Please design the cover that closes a humanoid robot's chest round the neck and holds three cameras. It carries only their 8 g each, and knocks from visitors.

Datum: the neck's turning axis on the top face of the neck deck; y to the back, z up.
- Deck: two M3 threads at x = ±47, y = 0. Screws come from above, before the neck is fitted.
- Cameras: lens fronts at (0, −95, 0), facing forward, and (±52, −86, 2), turned 28° outward. Each has an M12 barrel, a 14 mm flange whose back is 3 mm behind the lens front, and a lock ring from behind.
- Chest cover: seen from the front, its opening is 128 mm wide at z = −13, 160 at z = 18 and 180 at z = 56, measured to sharp corners; they are rounded 22 mm at the bottom and 30 mm at z = 18. It runs through to the back. Beside the neck the cover's edge lies at z = 36 to 38.
- Neck shroud: 100 mm across, turns ±60° with its underside at z = 43.

The neck's servo and leads pass through the middle. Yearly need: 1,000.

At 1,000 a year a curved, painted cover with camera seats is a moulding. I use PC-ABS, drawn upward. The wall is about 2 mm in the front band, and 2.4 to 2.8 mm in the roof and at the back.

An upright band holds the cameras, and a roof slopes from it up to the neck. The roof ends at z = 42, 1 mm under the turning shroud. Its hole is 98 mm wide, so the shroud overlaps the edge. The two screw bosses stand on the deck just inside that edge, and their heads vanish under the shroud.

Each camera has a stepped seat: 14.3 mm for the flange, 12.3 mm for the barrel. A thickened land behind it gives the lock ring a flat face; at the middle camera 1.5 mm of wall is clamped. The seats point three ways, but I draw the outer two out toward the front, so that one slide forms all three.

Seen from the front, the sides follow the chest opening with a seam of 0.4 mm at the bottom and 0.5 mm at the flanks. In depth the band and the roof alone fall short: beside the neck the roof's edge lies at z = 29 and the chest cover's at 36, so a slot of about 7 mm would stay open there and run on round the back corners. At the lower front corners the band lies up to 7 mm behind the cover's outer face, which would leave a slot of about 4 mm behind the cover's wall. So each side has a lip, 2 to 2.8 mm thick, that carries on along the opening to within 1 mm of the cover's outer face: 9 mm higher beside the neck, up to 16 mm farther back behind it, and up to 7 mm farther forward round the lower front corners. The lips lean outward by about 15° at the least, so they draw upward with the rest, and they stay 4 mm clear of the camera seats and their slide.

CAD program (build123d, mm):

```python
"""Collar. The brief's datum lies at (0, 15, 1394) here; the axes point the same way."""

import math
from collections import namedtuple
from build123d import *

X, Y, Z = Vector(1, 0, 0), Vector(0, 1, 0), Vector(0, 0, 1)
WALL = 2
DRAFT = 0.02  # growth of a moulded boss's diameter along it
SEAM = 0.4
CLEAR = {2: 2.4, 2.5: 2.9, 3: 3.4, 4: 4.5, 5: 5.5, 6: 6.6, 8: 9}
HEAD = {2: 3.8, 2.5: 4.5, 3: 5.5, 4: 7, 5: 8.5, 6: 10}
NECK_Y = 15
DECK_Z, DECK = 1386, 8
COLLAR_LUGS = [(-47, NECK_Y), (47, NECK_Y)]
LENSES = [((0, -80, 1394), 0), ((-52, -71, 1396), -28), ((52, -71, 1396), 28)]
LENS_SEAT = 4.5
COLLAR_ROWS = [(1378, -88, 88, -80, 101, 3, 2.6, 12, 0), (1420, -86, 86, -79, 86, 3, 2.5, 12, 0.14)]
COLLAR_TOP = (1436, -53, 53, -38, 68, 2, 2, 15, 0)
COLLAR_EDGE = [(-90, 1450, 0), (-80, 1412, 30), (-64, 1381, 22), (64, 1381, 22), (80, 1412, 30), (90, 1450, 0)]
TRUNK_ROWS = [(1360, -146, 146, -93, 110, 2.9, 2.6, 12), (1385, -145, 145, -78, 99, 2.7, 2.5, 12), (1402, -136, 136, -63, 89, 2.5, 2.4, 12),
              (1418, -115, 115, -47, 78, 2.4, 2.3, 12), (1434, -82, 82, -26, 58, 2.3, 2.3, 12)]  # the chest cover's outer face round the neck
SIDE, FRONT, TOP = Plane.YZ, Plane.XZ, Plane.XY  # sketches in (y, z), (x, z) and (x, y)
CUT = Mode.SUBTRACT


def polar(radius, angle):
    return radius * math.cos(math.radians(angle)), radius * math.sin(math.radians(angle))


def facing(point, way, across=None):
    """A place at point whose z is way."""
    return Plane(point, x_dir=across or (Y if abs(Vector(way).X) > 0.99 else X if abs(Vector(way).X) < 1e-9 else None), z_dir=way).location


def disc(u, v, radius):
    return Face(Wire.make_circle(radius, Plane((u, v, 0))))


def outline(*points):
    """A polygon of corners (u, v) or (u, v, radius of the corner)."""
    tips, runs = [Vector(p[0], p[1]) for p in points], []
    for k, p in enumerate(points):
        here, radius = tips[k], p[2] if len(p) > 2 else 0
        a, b = (tips[k - 1] - here).normalized(), (tips[(k + 1) % len(tips)] - here).normalized()
        half = math.acos(max(-1, min(1, a.dot(b)))) / 2
        runs.append((here + a * (radius / math.tan(half)), here + (a + b).normalized() * (radius / math.sin(half) - radius), here + b * (radius / math.tan(half))) if radius else (here,))
    return closed(runs)


def wrap(*wheels):
    """The outline of a belt laid anticlockwise round circles (u, v, radius); it passes a negative radius on the other side."""
    normals = []
    for (u, v, r), (p, q, s) in zip(wheels, wheels[1:] + wheels[:1]):
        normals.append(math.degrees(math.atan2(q - v, p - u) - math.acos((r - s) / math.hypot(p - u, q - v))))
    runs = []
    for k, (u, v, r) in enumerate(wheels):
        sweep = (normals[k] - normals[k - 1]) % 360 - (360 if r < 0 else 0)
        runs.append([Vector(u, v) + Vector(*polar(r, normals[k - 1] + sweep * t)) for t in ((0, 0.5, 1) if r else (0,))])
    return closed(runs)


def closed(runs):
    edges = []
    for run, following in zip(runs, runs[1:] + runs[:1]):
        edges += [Edge.make_three_point_arc(*run)] if len(run) == 3 else []
        edges += [Edge.make_line(run[-1], following[0])] if (run[-1] - following[0]).length > 1e-6 else []
    return Face(Wire(edges))


def oblong(u0, u1, v0, v1, radius=0):
    return outline((u0, v0, radius), (u1, v0, radius), (u1, v1, radius), (u0, v1, radius))


def prism(view, start, stop, sketch):
    """A sketch drawn out between two values of x (SIDE), y (FRONT) or z (TOP)."""
    way = X if view is SIDE else Y if view is FRONT else Z
    return Solid.extrude(sketch.moved(Pos(way * start) * view.location), way * (stop - start))


def peg(point, way, d, length, end_d=None):
    plane = Plane(Vector(point), z_dir=way)
    return Solid.make_cone(d / 2, end_d / 2, length, plane) if end_d else Solid.make_cylinder(d / 2, length, plane)


def section(z, x0, x1, y0, y1, front, back, mid, rise, draft=0):
    """Four curves round a row. With draft, both halves lean in from the widest line."""
    x, edges = (x0 + x1) / 2, []
    for side, y, fullness, way in ((x1, y1, back, 1), (x0, y1, back, -1), (x0, y0, front, 1), (x1, y0, front, -1)):
        k = (8 * 2 ** (-1 / fullness) - 4) / 3
        lean = math.copysign(math.tan(math.radians(draft)) * k * abs(y - mid), side - x)
        poles = [(side, mid), (side - lean, mid + k * (y - mid)), (x + k * (side - x), y), (x, y)][::way]
        edges.append(Edge.make_bezier(*[(u, v, z + rise * v) for u, v in poles]))
    return Wire(edges)


def carve(solid, *cutters):
    """A lofted solid less its cutters, as a list of solids from the largest down."""
    with BuildPart() as part:
        add(solid)
        for cutter in cutters:
            add(cutter, mode=CUT, clean=False)
    return sorted(part.solids(), key=lambda s: -s.bounding_box(optimal=False).diagonal)


def well(point, way, m=3, floor=3, length=90, taper=0):
    """The sunk hole in a boss that stands on point: a screw goes in against way."""
    top = Vector(point) + way * floor
    return peg(point, way, CLEAR[m], floor, taper and CLEAR[m] + taper * floor).fuse(peg(top, way, HEAD[m] + 0.7, length, taper and HEAD[m] + 0.7 + taper * length))


Moulding = namedtuple("Moulding", "way outer room beyond openings wells rims", defaults=[(), (), ()])


def behind(way, at=0):
    """The space beyond a flat parting, which crosses the axis of way at a value of x, y or z."""
    return prism(SIDE if way.X else FRONT if way.Y else TOP, at, at - 300 * sum(way), oblong(-300, 300, -600, 1800))


def screw_boss(foot, way, m=3, length=95):
    """The boss round a screw's well"""
    return peg(foot, way, HEAD[m] + 4, length, HEAD[m] + 4 + DRAFT * length)


def lens_places():
    return [Pos(p) * Rot(0, 0, angle) * facing((0, 0, 0), -Y) for p, angle in LENSES]


def collar_body(wall):
    """An upright band with a roof that slopes up to the neck."""
    rows = [(z, x0 + wall, x1 - wall, y0 + wall, y1 - wall, *rest) for z, x0, x1, y0, y1, *rest in COLLAR_ROWS]
    rows = [(rows[0][0] - wall, *rows[0][1:]), (rows[1][0] - wall, *rows[1][1:]), (COLLAR_TOP[0] - wall, *COLLAR_TOP[1:])]
    return Solid.make_loft([section(*row) for row in rows], ruled=True)


def opening(gap):
    """The chest cover's opening, seen from the front, less a gap."""
    return outline(*[(x - math.copysign(gap, x), z + gap, r) for x, z, r in COLLAR_EDGE])


def side_lips():
    """They carry the collar on along the opening to the chest cover's outer face. Their outer sides are trimmed with the collar's edge"""
    trunk = Solid.make_loft([section(*row, 0, 1.5) for row in TRUNK_ROWS], ruled=True)
    return carve(trunk, prism(FRONT, -150, 150, opening(SEAM + WALL)))[0]


def lens_holes():
    """Each camera's stepped seat, drawn out to the front, as one slide forms them."""
    def swept(d, floor, top, angle):
        slant = math.tan(math.radians(angle))
        edge = wrap((0, 0, d / 2), ((top - floor) * slant, 0, d / 2)) if angle else disc(0, 0, d / 2)
        return Solid.extrude(edge.moved(Pos(0, 0, floor)), Vector(-slant, 0, 1) * 30)

    return [swept(12.3, -LENS_SEAT, -3, angle).fuse(swept(14.3, -3, 3, angle)).moved(place) for (_, angle), place in zip(LENSES, lens_places())]


def collar_moulding():
    feet = [Vector(x, y, DECK_Z + DECK) for x, y in COLLAR_LUGS]
    land = prism(TOP, -8, 5, wrap((0, 0, 9), (0, 50, 10))).cut(prism(SIDE, -12, 12, outline((-10, -LENS_SEAT), (9, -LENS_SEAT), (61, -LENS_SEAT - 0.7), (61, -9), (-10, -9))))
    seats = [land.moved(place) for place in lens_places()]  # for the cameras' rings
    room = carve(collar_body(WALL), seats + [screw_boss(p, Z) for p in feet])[0]
    around = prism(FRONT, -150, 150, oblong(-150, 150, 1300, 1445).cut(opening(SEAM)).face())
    neck = prism(TOP, COLLAR_TOP[0] - 5, COLLAR_TOP[0] + 5, disc(0, NECK_Y, 49).cut(*[disc(p.X, p.Y, 6) for p in feet]).face())
    return Moulding(Z, collar_body(0).fuse(side_lips()), room, behind(Z, COLLAR_ROWS[0][0] + 1), [around], [neck, *[well(p, Z, taper=DRAFT) for p in feet], *lens_holes()])


shell = collar_moulding()

result = carve(shell.outer, shell.beyond, shell.room, *shell.rims, *[holes for holes in (shell.openings, shell.wells) if holes])[0]
```
